The skidder's lifting arch has a large window, through which the winch rope runs back to the logs. Its edge needs protecting and stiffening.

The window is cut in a 20 mm face plate, 960 wide, which spans heights 130 to 1,090 above the arch's foot pin. The opening is 680 wide, centred, between heights 290 and 950, with corners of 90 radius. The part lies on the plate's rear face, where butts swing against the arch. It mustn't narrow the opening. Leave at least 80 of the face plate free all round for the welds of the outer plates. One per machine, 150 a year.

A flat ring round the opening answers both wishes. It is 12 thick, so the edge that the butts meet becomes 32 thick instead of 20.

The ring is 45 wide. Beside the window the face plate is only a strip of 140 × 20, and the ring adds 45 × 12 to it, about a fifth more section, right at the edge where cracks would start. Its outside measures 770 × 750, which leaves 95 of bare plate at the sides and top and 115 below.

Inside it has the same outline as the window, with 90 radius corners, so the opening keeps its size and the two edges can be ground together. The outer corners have a 135 radius, which keeps the width even and lets the weld run round without a stop.

I use S355 plate, cut by laser and welded on.

The model, in build123d:

```python
"""Arch window rim."""

from math import atan2, tan
from build123d import *

YZ = Plane.YZ
CUT = Mode.SUBTRACT
WEB = 12
ARCH_WINDOW = (-340, 290, 340, 950)
WINDOW_R = 90
WINDOW_RIM = 45


def turns(points, closed):
    """For each corner: its place, the ways in and out, and the angle that it turns to the left."""
    spots = [Vector(*p[:2]) for p in points]
    for k, spot in enumerate(spots):
        into, out = spot - spots[k - 1], spots[(k + 1) % len(spots)] - spot
        if not closed:
            into, out = (out if k == 0 else into), (into if k == len(spots) - 1 else out)
        into, out = into.normalized(), out.normalized()
        yield spot, into, out, atan2(into.cross(out).Z, into.dot(out))


def outline(points, r=0, mode=Mode.ADD, bevel=False):
    """Sketches a polygon. A point's third number rounds that corner, and r rounds the others."""
    ends, edges = [], []
    for p, (spot, into, out, angle) in zip(points, turns(points, True)):
        size = p[2] if len(p) > 2 else r
        back = size if bevel else size * tan(abs(angle) / 2)
        ends.append((spot - into * back, spot + out * back))
        if back and bevel:
            edges.append(Edge.make_line(*ends[-1]))
        elif back:
            edges.append(Edge.make_tangent_arc(ends[-1][0], into, ends[-1][1]))
    edges += [Edge.make_line(a[1], b[0]) for a, b in zip(ends, ends[1:] + ends[:1]) if (b[0] - a[1]).length > 1e-5]
    add(Face(Wire(edges)), mode=mode)


def panel(u0, v0, u1, v1, r=0, mode=Mode.ADD):
    outline([(u0, v0), (u1, v0), (u1, v1), (u0, v1)], r, mode)


def window(u0, v0, u1, v1, r=0):
    panel(u0, v0, u1, v1, r, CUT)


u0, v0, u1, v1 = ARCH_WINDOW
with BuildPart() as part:
    with BuildSketch(YZ):
        panel(u0 - WINDOW_RIM, v0 - WINDOW_RIM, u1 + WINDOW_RIM, v1 + WINDOW_RIM, WINDOW_R + WINDOW_RIM)
        window(*ARCH_WINDOW, WINDOW_R)
    extrude(amount=WEB)

result = part.part
```
